This shaft is the hinge on which an animatronic animal's neck nods, ±12° every 6 s. It turns in two pillow blocks of 40 mm bore, centred 150 mm either side of the middle; their inner rings are 49.2 mm long and reach 19 mm inward from the block's centre. Two 12 mm neck plates, with outer faces at ±42 mm, are fixed to the shaft, and their holes will be cut to suit it. The more heavily loaded bearing carries about 2 kN in every show and 3.6 kN if the drive stalls. Forty a year.

The shaft must locate the neck sideways as well as carry it, so it is turned with a thicker middle. That part is 45 mm in diameter and 262 mm long; its shoulders stand at ±131 mm, exactly where the inner rings end.

The journals are 40 mm, less 0.02 mm so that the rings slide on. Each is 51 mm long, enough for the whole ring and a 1 mm chamfer, which makes 364 mm in all.

The plates are welded on, and fatigue beside a weld matters more than strength. Each show bends the shaft there with 2 kN × 108 mm = 216 N·m, or 24 MPa on 45 mm. A 30 mm bar would see about 80 MPa. S355 bright bar welds well, and the journals are masked when the frame is painted.

The model, in CadQuery:

```python
"""Neck shaft."""

import math
import cadquery as cq

RUNNING = 0.02  # off each journal, h7
FLOAT = 1  # between a spindle's upper shoulder and its bearing; it takes up the welded fork's error
TRUSS_TUBE = (40, 3)
TAIL_TUBES = [(50, 3), TRUSS_TUBE, (30, 3)]
RAIL_X = 150
FORK_POST = 120
LEAD_IN = 1
INSERTS = {204: (20, 31, 12.7, 28.3, 17, 47, 6), 205: (25, 34.1, 14.3, 33.7, 17, 52, 6), 206: (30, 38.1, 15.9, 39.7, 19, 62, 6), 208: (40, 49.2, 19, 52.5, 21, 80, 8)}
FLANGE_UNITS = {204: (113, 60, 90, 12, 11, 25, 15), 206: (148, 80, 117, 16, 14, 31, 18)}  # length, width, bolts, hole, flange, hub, middle
FORK_T, COLLARS = {204: 12, 206: 12}, {204: 25, 205: 30, 206: 35, 208: 45}  # a shaft between its shoulders
BLOCK_X = {"neck": RAIL_X, "arms": RAIL_X, "jaw": 75, "breathing": 70}


def fork_gap(name):
    return {"head": FORK_POST, "tail": FORK_POST, "tail middle": TAIL_TUBES[0][0], "tail tip": TAIL_TUBES[1][0]}[name]


def spindle_size(name, bearing):
    shoulder = fork_gap(name) / 2 + FORK_T[bearing] + FLANGE_UNITS[bearing][6] - INSERTS[bearing][2] - FLOAT / 2
    return INSERTS[bearing][0], COLLARS[bearing], shoulder, math.ceil(shoulder + INSERTS[bearing][1] + 1)


def shaft_size(name, bearing):
    shoulder = BLOCK_X[name] - INSERTS[bearing][2]
    return INSERTS[bearing][0], COLLARS[bearing], shoulder, math.ceil(shoulder + INSERTS[bearing][1] + 1)


SHAFTS = {  # journal, collar, half length between the shoulders and in all
    "Neck shaft": shaft_size("neck", 208), "Jaw shaft": shaft_size("jaw", 205), "Belly shaft": shaft_size("breathing", 204),
    "Large spindle": spindle_size("head", 206), "Middle spindle": spindle_size("tail middle", 204), "Small spindle": spindle_size("tail tip", 204)}
name = "Neck shaft"

journal, collar, shoulder, half = SHAFTS[name]
bar = (
    cq.Workplane("XY")
    .circle((journal - RUNNING) / 2)
    .extrude(half, both=True)
    .faces("|Z")
    .edges()
    .chamfer(LEAD_IN)
    .union(cq.Workplane("XY").circle(collar / 2).extrude(shoulder, both=True))
)

result = bar
```
